Under the lid of a robot's head, this piece stores at least 100 ml of dry pet treats, feeds them to a 70 mm pocket rotor and catches spills so that they can be wiped out. With the datum on the rotor's axis at the floor it turns over, y to the rear and z up, treats up to 14 mm leave 24.5 mm ahead of the axis for a launcher at z -25, and the rotor's gearmotor, 12 x 10 mm with two screws 9 mm apart, has its face at z 8. Screw posts in the head end at (±20.5, -47.9, 20) and (±22, 69, 11), a hinge bracket is screwed on at (±22, 42), a camera board at (±14, -53.4, -7.5), and a lid latch turns on a 2 mm pin at (-34, -37.4, 10.5); the lid's opening is 128 x 106 mm, and 20,000 are needed a year. A soft wiper over the drop hole, 24 mm wide, pushes onto two pegs at (±6, -39.9), and the rotor's home switch is screwed on from below at (-26.5, 25, -7.4). The latch's spring bears on the tray's underside at (-34, -31.2, 18), and the button that presses the latch has to stop with its foot at z 11.8.

Polypropylene suits dry food, wipes clean and moulds well in thin walls, so one moulding can hold the treats and also the parts around them.

The rotor's well is 71 mm across. Above it a funnel widens to an oval mouth of 92 x 76 mm, and a thin rim carries on up to just under the lid. At the front the rim has a gap of 24.4 mm, which the wiper's hood fills nearly up to the lid, so with the wiper on, treats can be filled to the lid and stay in. A tray with a raised rim closes the rest of the opening but for the latch's slot, and keeps spills off the electronics.

The motor stands in a small tower in the middle of the well, closed but for the shaft's and screws' holes, which keeps its body out of the crumbs. The chute is 16.7 mm wide at the floor and 17.7 mm at its lower end. It opens downward, so a treat that enters it is less likely to wedge.

Ears at front and rear reach the four posts. Lugs below the tray take the camera, and two cheeks carry the latch's pin.

The part in FreeCAD (millimetres):

```python
"""Hopper. Its tray and rim close the lid's opening but for the latch's slot, so what misses the bowl is wiped out from above.
The brief's datum, on the rotor's axis at the floor, lies at (0, 30, 249) here; the axes point the same way."""

import math
import FreeCAD as App
import Part
from FreeCAD import Vector

WALL = 2.4
DRAFT = math.tan(math.radians(0.6))
SIDES = (-1, 1)
CLEAR = 3.3
SMALL_BOSS = 4.4
SMALL_PILOT = 1.7
HEIGHT = 294.5
DOME = ((170, 0, 95, -51, 137, 3.7), (HEIGHT, 31, 2.8, 4, 2.8, 2.4, 0))
CAMERA_Y, CAMERA_HOLE_X, CAMERA_HOLE_Z = -23.4, 14, 241.5     # 32 mm camera board, M12 lens
LID_EDGE = [(0, -13), (19, -12.3), (34, -8.5), (46, -0.5), (55, 12), (61, 30), (64, 48), (63, 64), (56, 79), (42, 89), (22, 92.5), (0, 93)]
LID_GAP = 0.4
PIN_D = 2
HINGE_SCREWS = [(s * 22, 72) for s in SIDES]
BUTTON_AT = (-34, -21)
SLEEVE_Z = 264
BUTTON_TRAVEL = 2
LATCH_Y = -7.4
LATCH_Z = 259.5
LATCH_W = 5
LATCH_TAIL = 6.2
DECK_Z = 224
ROTOR_Y = 30
ROTOR_R = 35
ROTOR_H = 13.7
POCKET_D = 16.5
POCKET_R = 24.5
DROP_Y, HOPPER_FLOOR, TRAY_Z, MOUTH = ROTOR_Y - POCKET_R, 247, 267, (46, 38)
ROTOR_Z, TRAY_TOP = HOPPER_FLOOR + 2.3, TRAY_Z + 2
TOWER_Z, ROTOR_HALL_Z = 257, HOPPER_FLOOR - 5.4                               # the rotor motor's face, in a tower that keeps crumbs and water off it
TRAY_REAR = 80.5
GUTTER_Y = 24
GUTTER_Z = 263.6
EAR_Y = 95.5
EAR_Z = 258
HOPPER_SCREWS = [(s * x, y, z) for s in SIDES for x, y, z in ((20.5, -17.9, TRAY_Z), (22, 99, EAR_Z))]
WIPER_HALF = 12
PEG_D = 2.6
PEG_TOP = TRAY_TOP + 7
PEGS = [(s * 6, -9.9) for s in SIDES]
HALLS = {"rotor": (-26.5, 55, 0)}   # screw and heading of each Hall switch


def closed_spline(points):
    """A smooth closed wire through evenly weighted points."""
    curve = Part.BSplineCurve()
    curve.interpolate(Points=points, PeriodicFlag=True, Parameters=[float(k) for k in range(len(points) + 1)])
    return Part.Wire([curve.toShape()])


def oval(z, slope, half, front, rear, n):
    """A closed section between an ellipse (n = 2) and a rounded square, on a plane that rises to the rear."""
    points = []
    for k in range(32):
        c, s = -math.sin(k * math.pi / 16), math.cos(k * math.pi / 16)
        r = (abs(c) ** n + abs(s) ** n) ** (-1 / n)
        along = (rear - front) / 2 * r * s
        points.append(Vector(half * r * c, (front + rear) / 2 + along, z + slope * along))
    return closed_spline(points)


def egg_section(form, angle, inset=0.0):
    """The section of an egg at an angle from its widest one: 90 at the top."""
    z, slope, half, front, rear, n = form[0]
    end, pole, full_side, full_front, full_rear, n_end, flat = form[1]
    h = math.sin(math.radians(angle))
    share = lambda full: flat + (1 - flat) * math.sqrt(1 - h ** full)
    y0, y1 = pole + (front + inset - pole) * share(full_front), pole + (rear - inset - pole) * share(full_rear)
    lean = slope * (1 - h * h)
    level = z + (end - inset - z) * h + lean * (y0 + y1 - front - rear) / 2
    return oval(level, lean, (half - inset) * share(full_side), y0, y1, n + (n_end - n) * h ** 4)


def dome(inset=0.0):
    sections = [egg_section(DOME, a, inset) for a in (0, 8, 16, 24, 32, 40, 48, 56, 64, 71, 77, 83, 89)]
    return Part.makeLoft(sections, True, False, False, 8)


def rod(start, way, d, length, d_end=None):
    if d_end is None:
        return Part.makeCylinder(d / 2, length, Vector(*start), Vector(*way))
    return Part.makeCone(d / 2, d_end / 2, length, Vector(*start), Vector(*way))


def post(x, y, d, tip, root):
    """An upright boss or core pin, d across at its tip and drafted toward its root."""
    return rod((x, y, tip), (0, 0, root - tip), d, abs(root - tip), d + 2 * DRAFT * abs(root - tip))


def brick(x0, x1, y0, y1, z0, z1):
    return Part.makeBox(x1 - x0, y1 - y0, z1 - z0, Vector(x0, y0, z0))


def outline(corners, z, grow=0.0, r=0.0):
    """A level wire through corners given anticlockwise, grown by so much and then rounded."""
    points = [Vector(x, y, z) for x, y in corners]
    after = [(b - a).normalize() for a, b in zip(points, points[1:] + points[:1])]
    before = after[-1:] + after[:-1]
    points = [p + (u - v) * (grow / u.cross(v).z) for p, u, v in zip(points, before, after)]
    if not r:
        return Part.makePolygon(points + points[:1])
    arcs = []
    for p, u, v in zip(points, before, after):
        turn = u.getAngle(v) / 2
        trim = r * math.tan(turn)
        middle = p + (v - u).normalize() * (r / math.cos(turn) - r)
        arcs.append((p - u * trim, middle, p + v * trim))
    edges = []
    for arc, following in zip(arcs, arcs[1:] + arcs[:1]):
        edges.append(Part.Arc(*arc).toShape())
        edges.append(Part.LineSegment(arc[2], following[0]).toShape())
    return Part.Wire(edges)


def block(x0, x1, y0, y1, tip, root, r=0.0):
    """An upright rib or pocket with the given plan at its tip, drafted toward its root."""
    x0, x1 = sorted((x0, x1))
    grow = DRAFT * abs(root - tip)
    if r:
        corners = [(x0, y0), (x1, y0), (x1, y1), (x0, y1)]
        return Part.makeLoft([outline(corners, tip, 0, r), outline(corners, root, grow, r + grow)], True, True)
    low, high = sorted((tip, root))
    a, b = (grow, 0) if root < tip else (0, grow)
    # a wedge narrows along y, so it is stood up
    wedge = Part.makeWedge(x0 - a, low, -y1 - a, -y1 - b, x0 - b, x1 + a, high, -y0 + a, -y0 + b, x1 + b)
    return wedge.rotated(Vector(0, 0, 0), Vector(1, 0, 0), 90)


def both_sides(half):
    return [*half, *((-x, y) for x, y in half[::-1])]


def lid_prism(grow, lean):
    """The lid's outline, raised through the shell; at the tray's height it is grown by so much, and it leans out by so much a millimetre."""
    curve = Part.BSplineCurve()
    curve.interpolate(Points=[Vector(x, y, 0) for x, y in LID_EDGE[::-1]], InitialTangent=Vector(1, 0, 0), FinalTangent=Vector(-1, 0, 0))
    edge = curve.toShape()
    places = [edge.getParameterByLength(edge.Length * (k + 0.5) / 24) for k in range(24)]
    sections = []
    for z in (255, 305):
        out = Vector(0, 0, -grow - lean * (z - TRAY_Z))
        half = [edge.valueAt(t) + edge.tangentAt(t).cross(out) for t in places]
        sections.append(closed_spline([Vector(x, y, z) for x, y in both_sides([(p.x, p.y) for p in half])]))
    return Part.makeLoft(sections, True, True)


def drill_bosses(places, face, depth, pilot):
    """Cores for pilot holes from the face of each boss; a negative depth goes down."""
    return [post(x, y, pilot - 2 * DRAFT * abs(depth) / 2, face + depth, face - math.copysign(0.1, depth)) for x, y in places]


def holes(places, d, z0, z1):
    return [rod((x, y, z0), (0, 0, 1), d, z1 - z0) for x, y in places]


def shifted(places, x, y):
    return [(x + u, y + v) for u, v in places]


def cut_all(shape, tools):
    for tool in tools:
        shape = shape.cut(tool)
    return shape


RING_TOP = ROTOR_Z + ROTOR_H + 0.4
LATCH_FRONT = -11
N20_TAPS = [(s * 4.5, 0) for s in SIDES]


def bowl(grow=0.0):
    """The hopper's inside: the rotor's well, a funnel and an oval mouth."""
    r, (a, b) = ROTOR_R + 0.5 + grow, MOUTH
    ring = lambda z, x, y: Part.Wire([Part.Ellipse(Vector(0, ROTOR_Y, z), x, y).toShape()])
    lower = 0.5 * grow
    flare = 0.4 if not grow else -0.4
    return Part.makeLoft([ring(HOPPER_FLOOR + 2 - grow, r + 0.01, r), ring(RING_TOP - lower, r + 0.17, r + 0.16),
                          ring(TRAY_TOP - lower, a + grow, b + grow), ring(300, a + grow + flare, b + grow + flare)], True, True)


def tower(inset=0.0):
    """It stands under the rotor's cone and holds the rotor's motor by its gearbox."""
    return block(inset - 8, 8 - inset, ROTOR_Y - 7 + inset, ROTOR_Y + 7 - inset, TOWER_Z + 2 - inset, HOPPER_FLOOR + 1 - inset, max(2.4 - 1.3 * inset, 0))


def dais(inset, top):
    """The raised part of the tray, round the bowl. Beside and behind it a gutter lies under the sweep of the lid."""
    corners = both_sides([(100, -60), (100, GUTTER_Y), (53, GUTTER_Y), (53, 54), (34, TRAY_REAR)])
    root = GUTTER_Z + (-1 if inset else 1)
    return Part.makeLoft([outline(corners, top, -inset), outline(corners, root, DRAFT * (top - root) - inset)], True, True)


def camera_seat():
    """The flat that the camera's board lies on, and the holes for its screws."""
    return [brick(-17, 17, -60, CAMERA_Y, CAMERA_HOLE_Z - 4, TRAY_TOP + 1),
            *(rod((s * CAMERA_HOLE_X, CAMERA_Y + 5.6, CAMERA_HOLE_Z), (0, -1, 0), SMALL_PILOT, 10) for s in SIDES)]


bx = BUTTON_AT[0]

tray = brick(-90, 90, -50, 110, GUTTER_Z, 300).cut(lid_prism(LID_GAP + 0.4, DRAFT))
tray = tray.multiFuse([brick(-90, 90, -50, 110, GUTTER_Z, GUTTER_Z + 2), dais(0, TRAY_TOP)])
tray = tray.cut(dais(2, TRAY_Z))
tray = tray.common(lid_prism(LID_GAP + 2, -DRAFT))
tray = tray.common(dome(WALL + 0.3))
tray = tray.cut(block(bx - 2, bx + 2, -14, LATCH_Y + 1.4, TRAY_Z - 0.1, 290))
tray = cut_all(tray, holes(HINGE_SCREWS, CLEAR, TRAY_Z, TRAY_TOP))

hollow = bowl().cut(tower())

hopper = bowl(2).common(dome(WALL + 0.8))
hopper = hopper.fuse(post(*HALLS["rotor"][:2], SMALL_BOSS, ROTOR_HALL_Z, TRAY_Z + 1))
hopper = hopper.cut(tower(1.9))
hopper = cut_all(hopper, holes([(0, ROTOR_Y)], 4.15, TOWER_Z, TOWER_Z + 3))
hopper = cut_all(hopper, holes(shifted(N20_TAPS, 0, ROTOR_Y), 1.8, TOWER_Z, TOWER_Z + 3))
hopper = cut_all(hopper, drill_bosses([HALLS["rotor"][:2]], ROTOR_HALL_Z, 6, SMALL_PILOT))
hopper = hopper.fuse(tray)

screws = [rod((x, y, z - 1), (0, 0, 1), CLEAR, 4) for x, y, z in HOPPER_SCREWS]
pin = rod((bx - 9, LATCH_Y, LATCH_Z), (1, 0, 0), PIN_D - 0.04, 16)
# the front ears
ears = outline(both_sides([(14, -17), (16.5, -21.9), (24.5, -21.9), (25.5, -9)]), TRAY_Z, 0, 1.5)
parts = [cut_all(Part.Face(ears).extrude(Vector(0, 0, 2)), screws)]
for s in SIDES:
    parts.append(cut_all(block(s * 18, s * 26, EAR_Y - 1, 103, EAR_Z + 2, EAR_Z), screws))   # cranked rear ear
    parts.append(block(s * 17.9, s * 26.1, EAR_Y - 2.6, EAR_Y + 0.2, EAR_Z, GUTTER_Z + 0.1).common(block(s * 17, s * 27, 70, EAR_Y, GUTTER_Z + 0.1, EAR_Z)))
    lug = block(s * (CAMERA_HOLE_X - 2), s * (CAMERA_HOLE_X + 2), CAMERA_Y - 0.5, CAMERA_Y + 6.8, CAMERA_HOLE_Z - 3, TRAY_TOP)   # camera lug, and its web
    parts.append(cut_all(lug, camera_seat()))
    parts.append(block(s * (CAMERA_HOLE_X - 0.7), s * (CAMERA_HOLE_X + 0.7), CAMERA_Y + 6, -2, HOPPER_FLOOR + 5, TRAY_Z + 1))
    cheek = (bx + s * (LATCH_W / 2 + 0.3), bx + s * (LATCH_W / 2 + 2.7))
    bearing = block(*cheek, LATCH_FRONT - 0.3, LATCH_Y + 3, LATCH_Z - 3, TRAY_TOP).common(block(bx - 9, bx + 9, LATCH_FRONT, 0, TRAY_TOP, LATCH_Z - 4))
    parts.append(bearing.cut(pin))
    parts.append(block(*cheek, -17, -10, LATCH_Z - 1.5, SLEEVE_Z - 1.2 - BUTTON_TRAVEL))   # the button's stop
parts.append(post(bx, LATCH_Y + LATCH_TAIL, 2.8, TRAY_Z - 2.3, TRAY_Z + 1))
parts.append(rod((0, DROP_Y, DECK_Z + 0.4), (0, 0, 1), POCKET_D + 3.6, HOPPER_FLOOR + 0.6 - DECK_Z, POCKET_D + 4.6))
for part in parts:
    hopper = hopper.fuse(part)

hopper = hopper.cut(hollow)
hopper = hopper.cut(rod((0, DROP_Y, DECK_Z), (0, 0, 1), POCKET_D + 1.2, HOPPER_FLOOR + 3 - DECK_Z, POCKET_D + 0.2))
hopper = hopper.cut(block(-WIPER_HALF - 0.2, WIPER_HALF + 0.2, -11, 0, TRAY_TOP, 300))
hopper = hopper.multiFuse([post(x, y, PEG_D, PEG_TOP, TRAY_Z + 1) for x, y in PEGS])

result = hopper
Part.show(result)
```
